- The power button of a toy quadcopter: it passes a finger's push to a switch on the circuit board below.
- Datum: top of the switch's plunger, on its axis, z up.
- The plunger is 2.2 mm across, travels 0.25 mm, needs 1.6 N and springs back by itself. The switch body's top is at z = -0.6.
- The panel above has a 7.8 mm round hole. Its guiding collar ends at z = 2.8 and the panel's outer face is at about z = 5.8.
- About 12 mm is free across, below the collar.
- It goes in from inside, must not fall out, and must never hold the switch down, whatever the tolerances.
- Glossy red; 200,000 a year.

The button is a hollow cap, moulded in ABS, which takes a glossy red lacquer. It is 7.5 mm across, so it slides in the hole with 0.15 mm a side, and its rim stands at least 0.2 mm above the panel.

A 9.2 mm flange keeps it from leaving through the hole. The flange's top is at z = 2.6, which leaves 0.2 mm of float under the collar. Without that float, a slightly tall button would sit trapped between panel and switch and keep the switch pressed.

A 2.4 mm stem in the middle bears on the plunger. The switch returns the button, so no spring is needed. Hollowing round the stem keeps the walls near 1.05 mm, and a shallow dish marks the place for the finger.

The stem is a cross of two ribs, 2.4 mm wide and 0.7 mm thick where they meet the cap. A solid stem would be twice as thick as the 1.2 mm of cap above it, and would leave a sink mark in the middle of the glossy face. The ribs are 58% as thick as the cap, within the 60% that is usual in ABS. With their draft they are 2.3 mm wide and 0.6 mm thick at the foot, so they still reach right across the 2.2 mm plunger.

The part in build123d (millimetres):

```python
"""Button. Its z = 0 lies 26 mm below the brief's datum, the top of the plunger."""

from build123d import *

PLATED_WALL = 1.05  # wall of the ABS cap, which is lacquered, not plated
BUTTON_D = 7.5
BUTTON_TOP = 32
BUTTON_DISH_D = 5.2
BUTTON_FLANGE_D = 9.2
BUTTON_SEAT = 28.8
BUTTON_STEM_D = 2.4
BUTTON_RIB = 0.7  # the stem is a cross of ribs: a solid one would leave a sink mark in the face
BUTTON_FLOAT = 0.2  # over its flange, so that no sum of tolerances holds the switch down
BOARD_Z = 22.7
BOARD_T = 0.8
SWITCH_H = 2.5
BOARD_TOP = BOARD_Z + BOARD_T

r, flange, dish = BUTTON_D / 2, BUTTON_SEAT - BUTTON_FLOAT, BUTTON_DISH_D / 2
under, foot = BUTTON_TOP - PLATED_WALL - 0.25, BOARD_TOP + SWITCH_H
with BuildPart() as button:
    with BuildSketch(Plane.XZ):
        Polygon((0, under), (r - PLATED_WALL - 0.1, under), (r - PLATED_WALL - 0.05, flange - PLATED_WALL), (BUTTON_FLANGE_D / 2, flange - PLATED_WALL), (BUTTON_FLANGE_D / 2, flange), (r, flange),
                (r - 0.035, BUTTON_TOP - 0.3), (r - 0.35, BUTTON_TOP), (dish, BUTTON_TOP), (dish - 0.3, BUTTON_TOP - 0.25), (dish - 0.7, BUTTON_TOP - 0.25), (dish - 0.9, BUTTON_TOP - 0.1), (0, BUTTON_TOP - 0.1), align=None)
    revolve(axis=Axis.Z)
    for turn in (0, 90):  # the stem's ribs, drafted from the cap to the plunger
        with BuildSketch(Plane.XY.offset(under)):
            Rectangle(BUTTON_STEM_D, BUTTON_RIB, rotation=turn)
        extrude(amount=foot - under, taper=0.6)

result = button.part
```
